Two of these open boxes ride side by side, 83 mm between centres, on a bait boat's deck; each carries a load of up to 0.75 kg, has room for at least 0.35 litre of wet bait, and tips 90 degrees aft to drop it together with a fishing line. From the hinge axis, the deck is 11 mm below and the well's front 149 mm ahead; a hinge leaf offers a flat face 8.5 mm above, with M3 threads 13 and 24.5 mm ahead, 9 mm either side, and a 3.1 mm hole and slot 24.5 mm ahead, 19 mm either side. The leaf pushes up with 0.83 N m, a latch holds the front rim down 148 mm ahead and 37.5 mm up, and rubber blocks 28 mm aft stop the tipped box; we need 40,000 a year.

Bait has to go in deep and come out clean, over a hinge that takes up the space under the aft end. The floor therefore lies 1 mm above the deck for most of its length, then climbs a ramp from 52 to 35 mm ahead of the axis and passes over the leaf. That gives about 0.44 litre, or some 0.45 kg of wet ground bait.

The aft wall leans 14 degrees, so once tipped it slopes down and out. Bait slides off that slope only if its friction on ABS is below 0.25, and sticky ground bait may leave some behind. Try the stickiest mix on an ABS sheet at 14 degrees before the mould is cut; if it stays, the wall must lean further and the rubber blocks be shaped to match. The sides taper 2.2 degrees, which helps both bait and mould.

It is moulded in ABS with 2 mm walls. The raised floor is 2.8 mm and the aft wall 2.7 mm, because they take the leaf's screws and the landing on the rubber. Two pegs under the floor locate the leaf, so the screws only clamp. The aft rim has a notch for the line, 1.2 mm wide at its foot, between two pips that lead the line in.

The part in CadQuery (millimetres):

```python
"""Hopper. The hinge's axis is y."""

from math import radians, tan
import cadquery as cq

SIDES = (-1, 1)  # port, starboard
CLEAR = 3.3
HOPPER_W = 80
HOPPER_WALL = 2
HOPPER_PAD = 2.8  # the floor over the hinge, and the aft wall measured level
LEAF_T = 1.5
LEAF_PEG = 3
FIXED_LEAF = dict(rise=11, ears=20.5, front=-19, wing=33, aft_wing=True, rows=(-13, 13), screws=28.5, pegs=(13, 19), collar=0)
MOVING_LEAF = dict(rise=8.5, ears=22.3, front=-30, wing=24, aft_wing=False, rows=(-24.5, -13), screws=9, pegs=(-24.5, 19), collar=1.2)  # its collars are tapped M3
HOPPER_FRONT, HOPPER_AFT, RIM_FRONT, RIM_AFT = -148, 7.5, 37.5, 40.5  # from the hinge
HOPPER_DRAFT = 2.2
HOPPER_AFT_LEAN = 14
HOPPER_RAMP = (-52, -35)
HOPPER_GAP = 1
LINE_PIP_Y, LINE_PIP_D, LINE_PIP_H = 2.8, 2, 1.2  # they lead the line into its notch


def peg(x, y, tip, root, d, draft=0.7):
    """A drafted boss or pin, d across at its tip."""
    height = abs(root - tip)
    toward_root = cq.Vector(0, 0, 1 if root > tip else -1)
    cone = cq.Solid.makeCone(d / 2, d / 2 + height * tan(radians(draft)), height, cq.Vector(x, y, tip), toward_root)
    return cq.Workplane(obj=cone)


def hopper_aft(z):
    return HOPPER_AFT - (RIM_AFT - z) * tan(radians(HOPPER_AFT_LEAN))


def hopper_outline(z, inset):
    lean = tan(radians(HOPPER_DRAFT))
    front, aft = HOPPER_FRONT + (RIM_FRONT - z) * lean + inset, hopper_aft(z) - inset * HOPPER_PAD / HOPPER_WALL
    half = HOPPER_W / 2 - (RIM_AFT - z) * lean - inset
    outline = (
        cq.Sketch()
        .polygon([(front, -half), (aft, -half), (aft, half), (front, half), (front, -half)])
        .vertices("<X")
        .fillet(9 - inset)
        .reset()
        .vertices(">X")
        .fillet(4.5 - inset)
        .reset()
    )
    return outline.moved(cq.Location(cq.Vector(0, 0, z)))


RIM_PLANE = cq.Plane(
    origin=(HOPPER_FRONT, 0, RIM_FRONT),
    xDir=(HOPPER_AFT - HOPPER_FRONT, 0, RIM_AFT - RIM_FRONT),
    normal=(RIM_FRONT - RIM_AFT, 0, HOPPER_AFT - HOPPER_FRONT),
)


def hopper_form(inset):
    """The floor rises astern in a ramp, over the hinge."""
    low, high, shift = inset + HOPPER_GAP - FIXED_LEAF["rise"], inset * HOPPER_PAD / HOPPER_WALL + MOVING_LEAF["rise"], 0.3 * inset
    side = (
        cq.Workplane("XZ", origin=(0, HOPPER_W, 0))
        .polyline([(-160, low), (HOPPER_RAMP[0] - shift, low), (HOPPER_RAMP[1] - shift, high), (20, high), (20, 60), (-160, 60)])
        .close()
        .extrude(2 * HOPPER_W)
        .edges("|Y")
        .filter(lambda e: -60 < e.Center().x < 0)
        .fillet(8)
    )
    return (
        cq.Workplane("XY")
        .placeSketch(*[hopper_outline(z, inset) for z in (-FIXED_LEAF["rise"] - 3, RIM_AFT + 3)])
        .loft(ruled=True)
        .intersect(side)
        .edges()
        .filter(lambda e: e.Center().z < high + 0.01)
        .filter(lambda e: not (e.geomType() == "LINE" and abs(e.Center().y) < 1 and -65 < e.Center().x < -25))
        .fillet(3 - inset)
    )


def line_notch():  # for the fishing line
    return (
        cq.Workplane("YZ", origin=(HOPPER_AFT + 2, 0, 0))
        .polyline([(-0.6, RIM_AFT - 6), (0.6, RIM_AFT - 6), (1.6, RIM_AFT + 1), (-1.6, RIM_AFT + 1)])
        .close()
        .extrude(-7)
    )


def leaf_screws(leaf):
    return [(x, k * leaf["screws"]) for x in leaf["rows"] for k in SIDES]


seat, (peg_x, peg_y) = MOVING_LEAF["rise"], MOVING_LEAF["pegs"]
above_rim = cq.Workplane(RIM_PLANE).rect(400, 200).extrude(30)
hopper = hopper_form(0).cut(hopper_form(HOPPER_WALL)).cut(above_rim).cut(line_notch())
for k in SIDES:
    hopper = hopper.union(peg(HOPPER_AFT - HOPPER_PAD / 2, k * LINE_PIP_Y, RIM_AFT + LINE_PIP_H, RIM_AFT - 0.2, LINE_PIP_D, 5))
    hopper = hopper.union(peg(peg_x, k * peg_y, seat - LEAF_T, seat + 1, LEAF_PEG - 0.05))
hopper = hopper.cut(
    cq.Workplane("XY", origin=(0, 0, seat - 1))
    .pushPoints(leaf_screws(MOVING_LEAF))
    .circle(CLEAR / 2)
    .extrude(HOPPER_PAD + 2)
)

result = hopper
```
